At the negative end of a toy's row of three AA cells, this contact carries a coil spring and passes up to 1.1 A to a soldered lead. Taking the cell's axis as datum, the bay floor is 7.2 mm below and the bay's top 7.0 above; the contact slides down the end wall between two plastic ribs 6.4 mm apart, and a slot of 3.4 x 1 mm leads through the 1.5 mm floor to the lead's side. The spring is 4.6 mm across, of 0.4 mm wire, sits on the axis and pushes with up to 4.3 N; the contact has to stay put when cells are changed, and 200,000 are made a year.

The coil gives the spring force, so the plate need not be springy. Plain DC01 strip, 0.3 mm thick, is cheap to stamp, and nickel plating keeps it solderable and clean.

The plate is 5.9 mm wide and slides easily between the ribs. One barb on each edge widens it to 6.9 mm and bites into the plastic. The barb's lower flank is long and its upper flank short, so it goes in more easily than it comes out.

Two claws, 1.6 mm wide, are cut from the plate and bent up 1.6 mm. They stand 3.3 mm apart over their outsides, inside the coil's 3.8 mm bore, and are then crimped to its end. This centres the spring on the cell without another part. The corners set the 3.3 mm: at 3.5 mm the claws would measure 3.85 mm over their corners, 0.05 mm more than the bore, and the coil would have to be forced on. Now they measure 3.67 mm there, which leaves 0.13 mm of play.

A tag 3 mm wide and 5 mm long passes through the floor and stands 3.5 mm out below. A 1.2 mm hole in it holds the lead for soldering.

The model, in build123d:

```python
"""Minus contact. The origin is on the cell's axis, at the back of the plate; y is up, and z points toward the cell. CELL_Z and BAY_FLOOR are heights in the toy."""

import math
from build123d import *

FAR = 200  # beyond every piece
CELL_PITCH = 15.8
CELL_Z = 141
BAY_FLOOR = 133.8
STRIP, PAD_W, BARB, BRIDGE_H, TAG_W, TAG_L = 0.3, 6.4, 0.25, 2.5, 3, 5  # contacts
CONTACT_TOP, CONTACT_BOTTOM = 6.8, BAY_FLOOR - CELL_Z
CLAW_W, CLAW_H, CLAW_REACH, CLAW_BEND, CLAW_GAP = 1.6, 1.6, 1.65, 0.3, 0.5  # two claws are crimped into the end of each coil; their corners clear its bore
CUT = Mode.SUBTRACT


def side(x):
    """The plane at x, seen from +x; a sketch's two axes on it run along y and z."""
    return Plane((x, 0, 0), x_dir=(0, 1, 0), z_dir=(1, 0, 0))


def contact_outline(bays, tag):
    """A pad for each of so many bays, about the first cell's axis, and the bridge over them; a barb on each edge bites into a rib of the tray."""
    half, under = PAD_W / 2 - 0.25, CONTACT_TOP - BRIDGE_H
    edge = lambda x, s: [(x + s * half, CONTACT_BOTTOM), (x + s * half, -5), (x + s * (PAD_W / 2 + BARB), -3.2), (x + s * (PAD_W / 2 + BARB), -2.5), (x + s * half, -2.2)]
    last = (bays - 1) * CELL_PITCH
    arch = [*edge(0, 1), (half, under), (last - half, under), *edge(last, -1)[::-1]] if bays > 1 else []
    foot = [(-TAG_W / 2, CONTACT_BOTTOM), (-TAG_W / 2, CONTACT_BOTTOM - TAG_L), (TAG_W / 2, CONTACT_BOTTOM - TAG_L), (TAG_W / 2, CONTACT_BOTTOM)]
    return [*edge(last, 1), (last + half, CONTACT_TOP), (-half, CONTACT_TOP), *edge(0, -1)[::-1], *(foot if tag else []), *arch]


CLAW_ROOT, CLAW_K = CLAW_REACH - CLAW_BEND - STRIP, 0.38
CLAW_ARC = math.pi / 2 * (CLAW_BEND + CLAW_K * STRIP)
CLAW_END = CLAW_ROOT + CLAW_ARC + CLAW_H - CLAW_BEND - STRIP  # in the flat
TAG_HOLE = (0, CONTACT_BOTTOM - TAG_L + 1.4, 1.2)
bays = 1
coil_at = 0
tag = True

with BuildPart() as plate:
    with BuildSketch():
        Polygon(*contact_outline(bays, tag), align=None)
        if tag:
            with Locations(TAG_HOLE[:2]):
                Circle(TAG_HOLE[2] / 2, mode=CUT)
        if coil_at is not None:
            with Locations(Location((coil_at, CLAW_ROOT), 0), Location((coil_at, -CLAW_ROOT), 180)):
                Rectangle(CLAW_W + 2 * CLAW_GAP, CLAW_END + CLAW_GAP - CLAW_ROOT, align=(Align.CENTER, Align.MIN), mode=CUT)
    extrude(amount=STRIP)
    if coil_at is not None:
        with BuildSketch(side(coil_at)):
            with Locations((0, CLAW_H)):
                RectangleRounded(2 * CLAW_REACH, 2 * CLAW_H, CLAW_BEND + STRIP)
                RectangleRounded(2 * (CLAW_REACH - STRIP), 2 * (CLAW_H - STRIP), CLAW_BEND, mode=CUT)
                Rectangle(FAR, FAR, align=(Align.CENTER, Align.MIN), mode=CUT)
        extrude(amount=CLAW_W / 2, both=True)

result = plate.part
```
